The lower feed tyre of a magnet grinder turns in a bay of the rail bed and pinches the work with 1,500 N, so hands must be kept out from the front. From the left of two M6 threads in the bed's front face, the other is at x = 125. The bay is open from x = -37 to 160, and from its floor at z = 26 up to a side guide whose underside is at z = 216; the face with the threads reaches from z = -14 to 26. A post stands on the same face from x = 162. The wheel's foremost bolt turns 23 mm behind the face. Allow for a hand that pushes with 50 N at the top edge. Coolant runs into the bay and must drain, and the guard comes off whenever the tyre is changed. 40 a year are needed.

A flat plate is enough, since the bed gives it one plane to sit on. It is 3 mm stainless 304, laser-cut, and tumbled so that no sharp edge meets the hand that removes it.

It is as wide as the bay, 197 mm, which leaves 2 mm to the post. Its top ends 1 mm under the side guide, too little for a finger. Two screws at the foot hold it, so it is quickly off for a change of tyre.

A slot 6 mm high and 156 long, at the level of the bay's floor, lets the coolant out. It also makes the weakest section, with 41 mm of sheet left. A push of 50 N at the top, 187 mm higher, gives 9,350 N mm there: 9,350 / (41 x 3² / 6) = 152 MPa, below the 210 MPa or so at which 304 yields. Sheet of 2 mm would reach 342 MPa and stay bent.

The model, in OpenSCAD:

```openscad
// Front tyre guard. In the finished model the left thread, from which the brief counts,
// lies at x = -65, z = 184, and the bed's front face at y = -50.

$fn = 96;

PAD = 420;
FEED_X = 410;
BED_W = 100;
TYRE_BAY = [308, 505];
TYRE_BAY_Z = 630;
LEDGE_Z = 820;
TYRE_GUARD_Z = 590;
TYRE_GUARD_T = 3;
TYRE_GUARD_R = 4;
TYRE_GUARD_SCREWS_X = [345, 470];
TYRE_GUARD_SCREW_Z = 604;
FEED_AT = [FEED_X, 0, PAD];
CLEAR_M6 = 6.6;
SLOT_W = 6;
SLOT_L = 150;  // between the end centres

module rectangle(u, v, radius) {
    translate([u[0] + radius, v[0] + radius])
        offset(r = radius)
            square([u[1] - u[0] - 2 * radius, v[1] - v[0] - 2 * radius]);
}

module slot(width, length) {
    hull()
        for (side = [-1, 1])
            translate([side * length / 2, 0])
                circle(d = width);
}

// The guard seen from the front, x across and z up; here the left thread lies at x = 345, z = 604.
module guard_profile() {
    difference() {
        rectangle(TYRE_BAY, [TYRE_GUARD_Z, LEDGE_Z - 1], TYRE_GUARD_R);
        for (x = TYRE_GUARD_SCREWS_X)
            translate([x, TYRE_GUARD_SCREW_Z])
                circle(d = CLEAR_M6);
        // lets the coolant out
        translate([(TYRE_BAY[0] + TYRE_BAY[1]) / 2, TYRE_BAY_Z + 2])
            slot(SLOT_W, SLOT_L);
    }
}

translate(-FEED_AT)
    translate([0, -BED_W / 2, 0])
        rotate([90, 0, 0])
            linear_extrude(height = TYRE_GUARD_T)
                guard_profile();
```
